- Holds two stepper motors on the open back of a camera head's gear case, and sets where their worms run.
- Datum: the tilt axis at mid-width; x to the left, y up.
- Case: 90 wide, y -46 to 33, walls 10 thick. M3 threads at x ±40, y 16 and 28; 3 mm dowels at x ±40, y 22.
- Motors, 35 square, behind the plate at (25.06, -23) and (-28, -25.06): 22 mm pilot, four M3 on a 26 square, 5 deep.
- Worm play is 0.12, so position matters.
- A 3.9 wide arm at x 0, y -16 to -12.5, must float up and down but not sideways. It enters 20 higher, from inside the case.
- A hex key reaches a set screw at (0, -31.25).
- The head's cover leaves 95 x 89.
- The head's floor is screwed under the case before the plate goes on; its top is at y -46.
- Motors: 0.12 N m, 130 g each.
- 150 a year.

The loads are tiny, so accuracy decides. A flat 4 mm sheet of 5052, laser-cut to 90 x 78.5, the case's outline less 0.5 at its lower edge, is stiff enough. The laser is not good enough for the dowels, nor for the motors' pilots, which place the worms. So the dowels' hole and slot and both 22.1 pilot bores are milled in one set-up.

The lower edge stops at y -45.5, which leaves 0.5 to the head's floor. At the case's own y -46 it would have no gap there, and a plate cut slightly large would not go onto its dowels.

One dowel has a 3.02 hole. The other has a slot 3.02 wide and 4 long, pointing at the first, so scatter in their distance cannot jam the plate.

Some motor screws lie over the case's walls. They are countersunk from that side, and the plate seats flat. M3 x 8 screws then reach 4 into the motors' 5. The motors cover the lower corners, so the four case screws sit above them.

A 4 mm slot guides the floating arm. It runs up into a 40 x 20 window, through which the arm enters before it drops into place. A 5 mm hole lets the hex key through.

The part in CadQuery (millimetres):

```python
"""Motor plate. x is to the left and y up from the tilt axis at mid-width; z runs from the motors' side at 0 to the case's side at 4."""

import math
import cadquery as cq

SIDES = (1, -1)  # left, right
TILT_Z = 1127
RING_Z = 1000
CASE_HALF = 45
CASE_Z = (-46, 33)
FLOOR_GAP = 0.5  # between the plate's lower edge and the head's floor, which is under the case first
HEAD_BEARING = (20, 32, 7)
CUP_Y = 33
PAN_BEARING_Z = (-61, -45)
FORK_ARM = (4, 3.5)
FORK_TOP = -12.5
MODULE = 0.8
TEETH = 50
HELIX = 4.6
GEAR_W, GEAR_HUB, GEAR_NOSE = 8, (30, 8.5), (23.5, 2.5, 1)
WORM_D = 10
GEAR_D = MODULE * TEETH / math.cos(math.radians(HELIX))
CENTRES = (GEAR_D + WORM_D) / 2
PAN_GEAR_Z = PAN_BEARING_Z[1] + HEAD_BEARING[2] + GEAR_NOSE[1] + GEAR_HUB[1] + GEAR_W / 2
TILT_GEAR_Y = -(CUP_Y - GEAR_NOSE[2] - GEAR_W / 2)
GEAR_SCREW_Z = -(GEAR_W + GEAR_HUB[1]) / 2
WORMS = [(CENTRES, PAN_GEAR_Z), (TILT_GEAR_Y, -CENTRES)]  # x and y of the pan worm and the tilt worm
STEPPER_PITCH = 26
STEPPER_PILOT = 22
MOTOR_PLATE_T, MOTOR_PLATE_SCREW_Z, MOTOR_DOWEL_Z, CASE_SCREW_Y = 4, (16, 28), 22, 40
MOTOR_DOWEL_BORE, MOTOR_DOWEL_SLOT = 3.02, 4  # one dowel locates the motor plate in a hole, the other clocks it in a slot of this length


def oblong(width, vs, radius):
    """A block as thick as the plate with rounded corners, its width about the middle and its height between two limits."""
    v0, v1 = vs
    return (
        cq.Workplane("XY")
        .center(0, (v0 + v1) / 2)
        .rect(width, v1 - v0)
        .extrude(MOTOR_PLATE_T)
        .edges("|Z")
        .fillet(radius)
    )


def grid(pitches, x=0, y=0):
    return [(x + i * pitches[0] / 2, y + k * pitches[1] / 2) for i in SIDES for k in SIDES]


CLEAR = {2: 2.4, 3: 3.4, 4: 4.5, 5: 5.5, 6: 6.6, 8: 9}
SINK = {3: 6.8, 4: 9}  # for ISO 10642 heads

SPINDLE_SET_Z = 36
SPINDLE_FLATS = (RING_Z + SPINDLE_SET_Z - TILT_Z, PAN_GEAR_Z + GEAR_SCREW_Z)
MOTOR_PLATE_SCREWS = [(s * CASE_SCREW_Y, z) for s in SIDES for z in MOTOR_PLATE_SCREW_Z]
MOTOR_DOWELS = [(s * CASE_SCREW_Y, MOTOR_DOWEL_Z) for s in SIDES]
MOTOR_SCREWS = [p for at in WORMS for p in grid((STEPPER_PITCH, STEPPER_PITCH), *at)]

plate = (
    oblong(2 * CASE_HALF, (CASE_Z[0] + FLOOR_GAP, CASE_Z[1]), 1)
    .cut(oblong(40, (2, 22), 6))
    .cut(oblong(FORK_ARM[0], (FORK_TOP - FORK_ARM[1] - 3, 8), 1.5))  # guides the floating arm
)

plate = (
    plate.faces(">Z")
    .workplane(origin=(0, 0, 0))
    .pushPoints(WORMS)
    .hole(STEPPER_PILOT + 0.1)
    .pushPoints(MOTOR_PLATE_SCREWS)
    .hole(CLEAR[3])
    .pushPoints([(0, SPINDLE_FLATS[1])])
    .hole(2 * 2.5)  # lets a key at the pan wheel's set screw
    .pushPoints(MOTOR_SCREWS)
    .cskHole(CLEAR[3], SINK[3], 90)
    .pushPoints(MOTOR_DOWELS[:1])
    .hole(MOTOR_DOWEL_BORE)
    # The slot points at the other dowel, so that their distance may scatter.
    .pushPoints(MOTOR_DOWELS[1:])
    .slot2D(MOTOR_DOWEL_SLOT, MOTOR_DOWEL_BORE)
    .cutThruAll()
)

result = plate
```
